Body of a small lead-screw drive that closes one finger of a prosthetic hand; 1,200 a year.

Datum: screw axis in the plane of the motor's face; z toward the finger, y toward the motor (mm).
- Motor: 12 diameter, from z = 0 to 38 at y = 10.5; pilot 6, M1.6 threads at x = ±4.75.
- Gears turn from z = −11.5 to −8.5.
- Thrust bearing 4 × 9 × 4: its upper face, at z = −0.6, pushes toward the finger with 190 N.
- Below it, a threaded gland, M10 × 0.75 and 2.35 long, ends at z = −8.
- Rod: 6.95 diameter, slides along z. Its flat, at y = −2.9, always covers z = 29.7 to 33.4 and must keep it from turning; the flat's lower shoulder must stop it at z = 29.6.
- Link: pulls on the rod's pin; with the finger straight the pin is at z = 53.1, and the pull has 61 N toward the motor besides the 190 N along z.
- Finger block: flat underside at z = 40, only from y = 2.9 toward the motor; M2 screws from above at x = ±6.4, y = 5.7.
- Room: 19 wide at the top, 15 lower down.
- Dry, greased.

One bore line has to hold bearing, gland and sliding rod, so they are all cut in a single milled piece of 7075-T6. The rod's bore is reamed to 7 mm. At z = −0.6 it widens to 9.03 mm, and that shoulder takes the bearing's 190 N. The finger block begins 2.9 mm from the screw axis, on the motor's side, so the pull tips the head about that edge, and the two M2 screws, 2.8 mm further on, must hold it. With the finger straight that takes (190 × 2.9 + 61 × 13.1) / 2.8 = 482 N, or 241 N on each. Tightened with 0.2 N m, each clamps with about 500 N, so the head stays seated. They carry the reverse push too.

The motor lies back beside the bore, which keeps the housing 48 mm long. Its wall toward the motor is only 0.8 mm, with 0.2 mm of air. Elsewhere the body is 13 mm wide.

The head widens to 17 mm over the last 7 mm, to put threads either side of the motor; a vee between them clears its round case. At the other end the foot is cut back to a 2.5 mm plate, so that short M1.6 screws reach the motor.

A 2 mm cross pin at z = 30.5 stands 0.05 mm off the rod's flat and keeps it from turning. The flat's shoulder meets the same pin as the open stop.

CAD program (FreeCAD, mm):

```python
"""Actuator housing."""

import math
import FreeCAD as App
import Part
from FreeCAD import Vector

X, Y, Z = Vector(1, 0, 0), Vector(0, 1, 0), Vector(0, 0, 1)
SIDES = (1, -1)
PITCH = {1.6: 0.35, 2: 0.4, 2.5: 0.45, 3: 0.5, 4: 0.7, 5: 0.8, 6: 0.5, 8: 0.75, 10: 0.75}
BOND_PLAY = 0.03  # for retaining compound

PIN_D = 2
MODULE = 0.5
PINION_TEETH = 17
GEAR_TEETH = 25
GEAR_CENTRES = MODULE * (PINION_TEETH + GEAR_TEETH) / 2
MOTOR_PILOT = 6
MOTOR_PCD = 9.5
SCREW_BEARING = (4, 9, 4)
BEARING_Z = -4.6
GLAND_D = 10
GLAND_T = 2.35
ROD_D = 7
KEY_Y = -3.95
KEY_Z = 30.5
HOUSING_W, HOUSING_FRONT, HOUSING_BACK, HOUSING_END, HOUSING_TOP = 13, -5.8, 4.3, -8, 40
FOOT_BACK, FOOT_STEP, MOTOR_PLATE = 15.5, 7.4, 2.5
HEAD_W, HEAD_BACK, HEAD_H, HEAD_SCREW = 17, 7.8, 7, (6.4, 5.7)


def outline(*corners):
    """A face through corners (u, v) or (u, v, radius)."""
    points, ends = [Vector(c[0], c[1], 0) for c in corners], []
    for k, p in enumerate(points):
        r = sum(corners[k][2:])
        if not r:
            ends.append((p,))
            continue
        a = (points[k - 1] - p).normalize()
        b = (points[(k + 1) % len(points)] - p).normalize()
        half = a.getAngle(b) / 2
        reach = r / math.tan(half)
        middle = p + (a + b).normalize() * (r / math.sin(half) - r)
        ends.append((p + a * reach, middle, p + b * reach))
    edges = []
    for k, e in enumerate(ends):
        if len(e) == 3:
            edges.append(Part.Arc(*e).toShape())
        edges.append(Part.LineSegment(e[-1], ends[(k + 1) % len(ends)][0]).toShape())
    return Part.Face(Part.Wire(edges))


def mirrored(*corners):
    return outline(*corners, *((-c[0], *c[1:]) for c in corners[::-1]))


def along_y(face, y0, y1):
    return face.rotated(Vector(0, 0, 0), X, 90).translated(Y * y0).extrude(Y * (y1 - y0))


def along_z(face, z0, z1):
    return face.translated(Z * z0).extrude(Z * (z1 - z0))


def block(xs, ys, zs):
    return Part.makeBox(xs[1] - xs[0], ys[1] - ys[0], zs[1] - zs[0], Vector(xs[0], ys[0], zs[0]))


def bore(at, along, d, depth, through=True):
    """A hole from its mouth inward."""
    return Part.makeCylinder(d / 2, depth + (2 if through else 1), Vector(*at) - along, along)


def drive_foot():
    """The end of a housing that carries the bearing and the motor."""
    half = HOUSING_W / 2
    foot = along_z(outline((-half, HOUSING_FRONT, 5), (half, HOUSING_FRONT, 5),
                           (half, FOOT_BACK, 4.5), (-half, FOOT_BACK, 4.5)), HOUSING_END, 0)
    return foot.cut(block((-half, half), (FOOT_STEP, FOOT_BACK), (HOUSING_END, -MOTOR_PLATE)))


end = (0, 0, HOUSING_END)
gland_depth = GLAND_T + 1.25
HOUSING_HOLES = [
    bore(end, Z, ROD_D, HOUSING_TOP - HOUSING_END),
    bore(end, Z, GLAND_D, gland_depth, False),
    bore(end, Z, GLAND_D - PITCH[GLAND_D], gland_depth + 3 * PITCH[GLAND_D], False),
    bore(end, Z, SCREW_BEARING[1] + BOND_PLAY, BEARING_Z + SCREW_BEARING[2] - HOUSING_END, False),
    bore((0, GEAR_CENTRES, -MOTOR_PLATE), Z, MOTOR_PILOT, MOTOR_PLATE),
    *(bore((s * MOTOR_PCD / 2, GEAR_CENTRES, -MOTOR_PLATE), Z, 1.8, MOTOR_PLATE) for s in SIDES),
    bore((HOUSING_W / 2, KEY_Y, KEY_Z), -X, PIN_D, HOUSING_W),
    *(bore((s * HEAD_SCREW[0], HEAD_SCREW[1], HOUSING_TOP), -Z, 2, HEAD_H) for s in SIDES),
]

half, ear, neck = HOUSING_W / 2, HEAD_W / 2, HOUSING_TOP - HEAD_H
part = along_z(mirrored((half, HOUSING_FRONT), (half, -1.5, 3.2), (ear, 2.5), (ear, HEAD_BACK, 1.5),
                        (6, HEAD_BACK), (2.5, HOUSING_BACK, 3.2)), 0, HOUSING_TOP)
part = part.cut(block((-ear, ear), (HOUSING_BACK, HEAD_BACK), (0, neck)))
part = part.common(along_y(mirrored((half, 0), (half, neck - 3, 3.2), (ear, neck - 0.5), (ear, HOUSING_TOP)), -10, 10))
part = part.fuse(drive_foot()).removeSplitter()
for hole in HOUSING_HOLES:
    part = part.cut(hole)

result = part.removeSplitter()
Part.show(result)
```
